The table shaft of a calibration machine runs in two angular-contact bearings, 80 × 125 × 22 mm, mounted back to back in a bore of 125 mm. Their facing sides are 44 mm apart. Design the ring that keeps the outer rings at that distance.

An inner spacer, 91.25 mm outside, turns with the shaft between the same bearings. The difference in length between the two spacers sets the bearings' preload, so it must be held to microns. The outer rings' side faces run from 111.5 mm to 125 mm in diameter; nothing else in the bearings may be touched.

A retainer clamps the stack of outer rings with up to 60 kN. The ring doesn't turn. It works greased, near room temperature. One per machine, 12 a year.

Only the length matters to the bearings, so I make the rest easy. The ring is turned from C45 tube, and each of its two faces is then ground in one setting together with the inner spacer's. Both come out the same length, which keeps the preload built into the bearings until the clamping changes it.

The outside is 124.8 mm, so it slides into the 125 mm bore without guiding on it; the bearings do the centring. The bore is 113.75 mm. That stays inside the outer rings' faces, which begin at 111.5 mm, and leaves 11 mm all round to the turning spacer.

The wall is 5.5 mm, with about 2,070 mm² of section. At 60 kN the stress is 29 MPa, or 35 at the chamfered faces, so the ring is strong enough, but it shortens by 6 µm in its 44 mm when clamped. With the bearings back to back, that takes preload off. The inner spacer, with about 1,490 mm² of section, makes up for it only if the shaft's lock nut presses it with 43 kN. So the shaft's friction torque must be checked against the bearing maker's figure with retainer and nut both tight; if it is too low, the inner spacer is ground shorter by the few microns that are missing. All edges have 0.5 mm chamfers, which keep burrs off the ground faces.

CAD program (build123d, mm):

```python
"""Cartridge outer spacer."""

from typing import NamedTuple
from build123d import *

TIGHT = 0.012  # a journal over its bearing's bore, k5
DOWN = (Align.CENTER, Align.CENTER, Align.MAX)


def facing(point, normal):
    return Location(Plane(origin=point, z_dir=normal))


class Bearings(NamedTuple):
    """A back-to-back pair of angular-contact bearings with its spacers and KM lock nut; stations run along the shaft from the face that carries the load."""
    bore: float
    od: float
    width: float
    seat: float
    spacer: float
    nut_d: float
    nut_width: float
    nut_pitch: float
    end: float  # the shaft's end

    @property
    def back(self):
        return self.seat + 2 * self.width + self.spacer

    @property
    def section(self):
        return (self.od - self.bore) / 2

    def journal(self):
        """From the shoulder to the shaft's end: grinding relief, journal, thread relief, thread."""
        d, root, relief = self.bore + TIGHT, self.bore - 1.5 * self.nut_pitch, self.back - 2
        return [(self.bore - 1, self.seat), (self.bore - 1, self.seat + 3), (d, self.seat + 3), (d, relief), (root, relief), (root, relief + 6), (self.bore, relief + 6), (self.bore, self.end, 1.5)]

    def spacers(self):
        """Sections of the inner and the outer spacer, which are ground to one length."""
        return [[(a, 0, 0.5), (b, 0, 0.5), (b, self.spacer, 0.5), (a, self.spacer, 0.5)] for a, b in ((self.bore + 0.2, self.bore + 0.5 * self.section), (self.od - 0.5 * self.section, self.od - 0.2))]


INNER = Bearings(80, 125, 22, 30, 44, 105, 15, 2, 137)  # 7016 and KM 16


def corners(profile):
    """A turned section (diameter, station, chamfer) as radius and station, with its chamfers cut."""
    points, out = [Vector(p[0] / 2, p[1]) for p in profile], []
    for k, (p, row) in enumerate(zip(points, profile)):
        out += [p + (points[(k + step) % len(points)] - p).normalized() * row[2] for step in (-1, 1)] if len(row) > 2 else [p]
    return [(p.X, p.Y) for p in out]


def outline(points, on=Plane.XY, radii=None):
    """A polygon; radii rounds the corners with those numbers."""
    with BuildSketch(on) as sketch:
        with BuildLine():
            Polyline(*points, close=True)
        make_face()
        for k, r in (radii or {}).items():
            fillet(sketch.vertices().sort_by_distance(points[k])[0], r)
    return sketch.sketch


def section(profile):
    return outline(corners(profile), Plane.XZ)


def drill(*patterns):
    for h in patterns:
        with Locations(*[facing(p, -h.way) for p in h.at]):
            if h.depth > h.thread:
                Cylinder(h.d / 2, h.depth, align=DOWN, mode=Mode.SUBTRACT)
            if h.tap:
                Cylinder(h.tap / 2, h.thread, align=DOWN, mode=Mode.SUBTRACT)
            if h.bore:
                Cylinder(h.bore[0] / 2, h.bore[1], align=DOWN, mode=Mode.SUBTRACT)


def turned(profile, *patterns):
    with BuildPart() as piece:
        revolve(section(profile), Axis.Z)
        drill(*patterns)
    return piece.part


result = turned(INNER.spacers()[1])
```
